The right forearm of a toy robot is made in a front and a rear half, and the rear one is wanted, 100,000 a year. Heights are below the elbow axis, which lies in the parting. The upper arm has a 16.4 mm gap with a roof 5.5 mm above the axis, a round hollow in that roof, 13.8 mm across about the axis, and an elbow pin up to 5.85 mm thick; the arm must stop when straight. The front half has a 5.2 mm spigot at 15 mm, 1 mm inward, and a 4.4 mm one at 70 mm, 2 mm inward, for 2.6 and 2 mm screws. The lower one passes through the finger block's tenon, 6.8 mm wide and 4 mm thick, centred on the parting. A shield half fits behind: its 2.5 mm peg enters 5 mm outward at 25 mm, and its boss for a 2 mm screw ends 16.2 mm back, 5.5 mm inward at 31.6 mm.

Three neighbours are located by this shell, so I let the mould set all their positions. It is ABS, 1.5 mm thick, and draws straight back.

Half of the elbow's knuckle is moulded on, 13 mm across and 16 mm wide, which leaves 0.4 mm in the gap. Solid, it would sink as it cools, so it is cored into pockets between webs of 1.6 to 1.8 mm. Its bore is 6.05 mm. Behind the axis the knuckle rises to the gap's roof and stops the arm when it is straight.

Two 8 mm tubes take the spigots. The lower one starts 2.1 mm behind the parting, so the tenon has 0.1 mm of play on each face. It is not clamped: the spigot goes through it and holds it, and bottoms in the tube. The shield gets a 2.64 mm peg hole and a raised 5.4 mm pad with a pilot hole.

The part in FreeCAD (millimetres):

```python
"""Right forearm rear."""

import math
import FreeCAD as App
import Part
from FreeCAD import Vector

SMALL_WALL = 1.5
DRAFT, PIN_DRAFT = 1.2, 0.6
RELIEF = 0.6
PLAY = 0.2
CLOSE = 0.14
PEG_D = 2.5
SCREW_D = 2.6
SMALL_D = 2
POST_D, TUBE_D, RECESS_D, SPIGOT_L, SEAT = 5.4, 8, 5.4, 1.2, 3
SMALL_POST_D = 4.4
SPIGOT_D = {SCREW_D: 2 * SCREW_D, SMALL_D: SMALL_POST_D}
KNUCKLE_D = 13
KNUCKLE_W = 16
ELBOW_PIN_D = 5.8
ELBOW_STOP = 5.5
FOREARM = [(-66, -11.3, 7, -11.7, 11.7, 3, 0), (-45, -13.7, 12.5, -15, 15, 3, 0), (-22, -15.7, 14, -16.5, 16.5, 2.8, 0), (-4, -15.2, 13, -12.4, 12.4, 2.6, 0)]
FOREARM_TOP, WRIST = -7, -63
HAND = [(-9.5, 8, -56), (7, 10, -56), (-8, 9.5, -68), (-5.5, 10.5, -76.5), (0, 11.5, -80), (3, 10, -79.5), (6, 10.5, -66)]
FOREARM_SLOTS = [[(-4, -52.3), (7.4, -51.7), (7.4, -54.6), (-4, -55)], [(-3.5, -57.6), (5, -57.2), (5, -61), (-0.5, -61.2)]]
FOREARM_SCREWS = [(-1, 0, -15), (-2, 2, -70)]
TENON_W = 6.8
TENON_T = 4
SHIELD_SCREW = (-5.5, -31.6)
SHIELD_PEG = (5, -25)
SHIELD_PAD = 16.2
X, Y, Z = Vector(1, 0, 0), Vector(0, 1, 0), Vector(0, 0, 1)


def tan(degrees):
    return math.tan(math.radians(degrees))


def spot(axis, at, along):
    """The point with these two coordinates across an axis, and one along it."""
    return Vector(*at[:"xyz".index(axis)], along, *at["xyz".index(axis):])


def polygon(points):
    return Part.Face(Part.makePolygon([*points, points[0]]))


def polyhedron(polygons):
    solid = Part.Solid(Part.Shell([polygon(p) for p in polygons]))
    if solid.Volume < 0:
        solid.reverse()
    return solid


def facet_planes(corners):
    """The outward normal and the distance from the origin of every facet of the hull."""
    points, planes = [Vector(*p) for p in corners], []
    for i, a in enumerate(points):
        for j, b in enumerate(points[:i]):
            for c in points[:j]:
                n = (b - a).cross(c - a)
                if n.Length < 1e-3:
                    continue
                n.normalize()
                sides = [n.dot(p - a) for p in points]
                if min(sides) > -1e-7:
                    n = n * -1
                elif max(sides) > 1e-7:
                    continue
                if all((n - m).Length > 1e-6 for m, _ in planes):
                    planes.append((n, n.dot(a)))
    return planes


def facets(corners, inset=0):
    """The faceted block through these corners, with every facet set in by inset."""
    planes, polygons = facet_planes(corners), []
    for n, d in planes:
        u = n.cross(X if abs(n.x) < 0.9 else Z).normalize()
        v = n.cross(u)
        outline = [n * (d - inset) + u * a + v * b for a, b in ((-900, -900), (900, -900), (900, 900), (-900, 900))]
        for m, e in planes:
            over, kept = [p.dot(m) - e + inset for p in outline], []
            for p, q, s, t in zip(outline, outline[1:] + outline[:1], over, over[1:] + over[:1]):
                if s < 1e-8:
                    kept.append(p)
                if min(s, t) < -1e-8 and max(s, t) > 1e-8:
                    kept.append(p + (q - p) * (s / (s - t)))
            outline = kept
        outline = [p for p, q in zip(outline, outline[1:] + outline[:1]) if (q - p).Length > 1e-6]
        if len(outline) > 2:
            polygons.append(outline)
    return polyhedron(polygons)


def armour(corners, inset):
    """Facets for the half shell on one side of a parting: every corner is carried down to the parting with draft."""
    (x0, x1), (z0, z1) = [(min(p[k] for p in corners), max(p[k] for p in corners)) for k in (0, 2)]
    apex = 0.35 * min(x1 - x0, z1 - z0) / tan(DRAFT)
    mx, mz = (x0 + x1) / 2, (z0 + z1) / 2
    feet = [(mx + (x - mx) / (1 - y / apex), 0, mz + (z - mz) / (1 - y / apex)) for x, y, z in corners]
    return facets([*feet, *corners, *((x, -y, z) for x, y, z in corners)], inset)


def grown(outline, by):
    """The outline with every edge moved out."""
    turn = math.copysign(1, sum(a[0] * b[1] - a[1] * b[0] for a, b in zip(outline, outline[1:] + outline[:1])))
    normals = [((b[1] - a[1]) * turn / math.dist(a, b), (a[0] - b[0]) * turn / math.dist(a, b)) for a, b in zip(outline, outline[1:] + outline[:1])]
    return [tuple(p[k] + by * (m[k] + n[k]) / (1 + m[0] * n[0] + m[1] * n[1]) for k in (0, 1)) for p, m, n in zip(outline, normals[-1:] + normals, normals)]


def prism(outline, axis, *levels, draft=0):
    """The outline carried along an axis. It has its size at the first level, and narrows by the draft toward the others."""
    rings = [[spot(axis, p, v) for p in grown(outline, -abs(v - levels[0]) * tan(draft))] for v in sorted(levels)]
    return polyhedron([rings[0], rings[-1], *([a[k - 1], a[k], b[k], b[k - 1]] for a, b in zip(rings, rings[1:]) for k in range(len(a)))])


def box(u0, u1, v0, v1):
    return [(u0, v0), (u1, v0), (u1, v1), (u0, v1)]


def turned(at, way, *steps):
    """A body of revolution about a line through at, across Z; each step is (distance along, diameter)."""
    at = Vector(*at)
    profile = [at + way * steps[0][0], *(at + way * s + Z * (d / 2) for s, d in steps), at + way * steps[-1][0]]
    return polygon(profile).revolve(at, way, 360)


def pin(at, way, d, length, draft=PIN_DRAFT):
    """A round boss or hole that has its diameter at its start, and widens by the draft."""
    return turned(at, way, (0, d), (length, d + 2 * length * tan(draft)))


def bore(at, way, d, depth, draft=PIN_DRAFT):
    """A cored hole with a lead-in at its mouth."""
    return turned(at, way, (-0.1, d + 0.7), (0.3, d), (depth, d - 2 * depth * tan(draft)))


def screw_tube(at, way, length=45):
    return pin(at, -way, TUBE_D, length)


def screw_recess(at, way, d=SCREW_D, length=45):
    return turned(at, -way, (-0.1, SPIGOT_D[d] + 0.8), (0.3, SPIGOT_D[d] + PLAY), (SPIGOT_L, SPIGOT_D[d] + PLAY), (SPIGOT_L, d + 0.3),
                  (SEAT, d + 0.3), (SEAT, RECESS_D), (length, RECESS_D + 2 * length * tan(PIN_DRAFT)))


def spline(points, start, end):
    """The smooth cubic curve through points at parameters 0, 1, 2..., with these derivatives at its ends."""
    last = len(points) - 1
    sums = [p * 6 for p in points]
    sums[0] = sums[0] + start * 2
    sums[last] = sums[last] - end * 2
    inner = list(points)
    for _ in range(50):
        for k in range(last + 1):
            before = inner[k - 1] if k > 0 else inner[1]
            after = inner[k + 1] if k < last else inner[last - 1]
            inner[k] = (sums[k] - before - after) * 0.25
    poles = [points[0], (inner[0] * 2 + inner[1]) * (1 / 3), *inner[1:-1], (inner[-1] * 2 + inner[-2]) * (1 / 3), points[-1]]
    curve = Part.BSplineCurve()
    curve.buildFromPolesMultsKnots(poles, [4] + [1] * (last - 1) + [4], [float(k) for k in range(last + 1)], False, 3)
    return curve.toShape()


def section(x, y0, y1, z0, z1, n, mid, slope):
    """The outline at height x: y0 to y1 along X, z0 to z1 along Y, widest at mid. n: 2 an ellipse, 3 full. Both halves lean in from mid by slope, the draft."""
    y, half, edges = (y0 + y1) / 2, (y1 - y0) / 2, []
    for high in (z1 - mid, z0 - mid):
        lean = min(slope * abs(high), 0.6 * half)
        turns = [k * math.pi / 200 for k in range(201)]
        rise = [abs(math.sin(t)) ** (2 / n) if 0 < k < 200 else 0 for k, t in enumerate(turns)]
        fine = [Vector(y + (half - lean * r) * math.copysign(abs(math.cos(t)) ** (2 / n), math.cos(t)), mid + high * r, x) for t, r in zip(turns, rise)]
        run = [0]
        for a, b in zip(fine, fine[1:]):
            run.append(run[-1] + (b - a).Length)
        points = [fine[0]]
        for k in range(1, 12):
            s = run[-1] * k / 12
            i = max(j for j, r in enumerate(run) if r <= s)
            points.append(fine[i] + (fine[i + 1] - fine[i]) * ((s - run[i]) / (run[i + 1] - run[i])))
        points.append(fine[-1])
        ways = [Vector(-lean, way * high, 0).normalize() * (run[-1] / 12) for way in (1, -1)]
        edges.append(spline(points, *ways))
    return Part.Wire(edges)


def even(rows, count):
    """Rows at even steps, on curves that pass through the given ones and never overshoot them."""
    steps = [math.hypot(b[0] - a[0], max(abs(v - u) for u, v in zip(a[1:5], b[1:5]))) for a, b in zip(rows, rows[1:])]
    rates = [[(v - u) / h for u, v in zip(a, b)] for a, b, h in zip(rows, rows[1:], steps)]
    slopes = [rates[0], *([2 * p * q / (p + q) if p * q > 0 else 0 for p, q in zip(a, b)] for a, b in zip(rates, rates[1:])), rates[-1]]
    out = []
    for i in range(count):
        s, k = i * sum(steps) / (count - 1), 0
        while k < len(steps) - 1 and s > steps[k]:
            s, k = s - steps[k], k + 1
        t, h = s / steps[k], steps[k]
        out.append([(1 + 2 * t) * (1 - t) ** 2 * a + t * (1 - t) ** 2 * h * p + t * t * (3 - 2 * t) * b + t * t * (t - 1) * h * q
                    for a, b, p, q in zip(rows[k], rows[k + 1], slopes[k], slopes[k + 1])])
    return out


def sculpted(rows, inset):
    """A smooth body through rows, set in by inset."""
    def slope(rs, k, i):
        a, b = rs[max(k - 1, 0)], rs[min(k + 1, len(rs) - 1)]
        return (b[i] - a[i]) / (b[0] - a[0])

    rows = [(r[0], *(r[i] + inset * math.hypot(1, slope(rows, k, i)) * (1 if i % 2 else -1) for i in range(1, 5)), *r[5:]) for k, r in enumerate(rows)]
    rows = even(rows, 7)
    steep = [min(math.hypot(1, max(abs(slope(rows, k, 1)), abs(slope(rows, k, 2)))), 4) for k in range(len(rows))]
    return Part.makeLoft([section(*r, tan(1.5) * s) for r, s in zip(rows, steep)], True, False, False, 8)


def forearm_form(inset):
    sleeve = sculpted(FOREARM, inset).common(prism(box(-25, 25, WRIST + inset, FOREARM_TOP - inset), "y", 0, -25, 25, draft=DRAFT))
    return sleeve.fuse(armour(HAND, inset)).removeSplitter()


def forearm_notches():
    """The elbow's bore, and the mortise for the fingers."""
    (x, _, z), half = FOREARM_SCREWS[1], TENON_W / 2 + 0.1
    mortise = [(x + half, -83), (x + half, z + 4.6), (x - half, z + 4.6), (x - half, z - 4), (x - half - 2, z - 4), (x - half - 2, -83)]
    return [pin((-10, 0, 0), X, ELBOW_PIN_D + 0.25, 20, 0), prism(mortise, "y", -TENON_T / 2 - 0.1, TENON_T / 2 + 0.1)]


def forearm_rear():
    """Rear half of the left forearm."""
    w = KNUCKLE_W / 2
    room = forearm_form(SMALL_WALL)
    room = room.cut([screw_tube(at, -Y) for at in FOREARM_SCREWS])
    room = room.cut([pin((x, 10, z), Y, PEG_D + 2.4, 9) for x, z in (SHIELD_SCREW, SHIELD_PEG)])

    knuckle = pin((-w - 1, 0, 0), X, KNUCKLE_D, KNUCKLE_W + 2, 0)
    knuckle = knuckle.fuse(prism(box(-4.4, 4.4, FOREARM_TOP - 1, 0), "x", -w - 1, w + 1))
    knuckle = knuckle.fuse(prism([(0, FOREARM_TOP - 1), (10, FOREARM_TOP - 1), (8, ELBOW_STOP - 0.12), (0, ELBOW_STOP + 0.03)], "x", -w - 1, w + 1))  # stop
    knuckle = knuckle.removeSplitter().common(prism(box(-w, w, -12, 12), "y", 0, -12, 12, draft=PIN_DRAFT))
    hub = pin((-w, 0, 0), X, ELBOW_PIN_D + 3, KNUCKLE_W, 0)
    knuckle = knuckle.cut([prism(box(x0, x1, z0, z1), "y", 1.4, 12, draft=-PIN_DRAFT).cut(hub)
                           for x0, x1 in ((-w + 1.6, -0.9), (0.9, w - 1.6)) for z0, z1 in ((FOREARM_TOP + 0.3, -0.7), (0.9, ELBOW_STOP - SMALL_WALL))])

    pad = Vector(SHIELD_SCREW[0], SHIELD_PAD, SHIELD_SCREW[1])
    half = forearm_form(0).fuse([knuckle, pin(pad, -Y, POST_D, 1.2, 5)]).removeSplitter()
    core = sculpted(FOREARM, RELIEF)
    half = half.cut([prism(slot, "y", 5, 20).cut(core) for slot in FOREARM_SLOTS])
    half = half.cut(Part.makeBox(800, 400, 800, Vector(-400, -400, -400)))
    half = half.cut(room)
    half = half.cut(forearm_notches())
    half = half.cut([bore(pad, -Y, 0.8 * SMALL_D, 7, 0), pin((SHIELD_PEG[0], 9.5, SHIELD_PEG[1]), Y, PEG_D + CLOSE, 9, 0)])
    half = half.cut([screw_recess(at, -Y, d) for at, d in zip(FOREARM_SCREWS, (SCREW_D, SMALL_D))])
    return half.removeSplitter()


piece = forearm_rear()

result = piece.mirror(Vector(0, 0, 0), X)
Part.show(result)
```
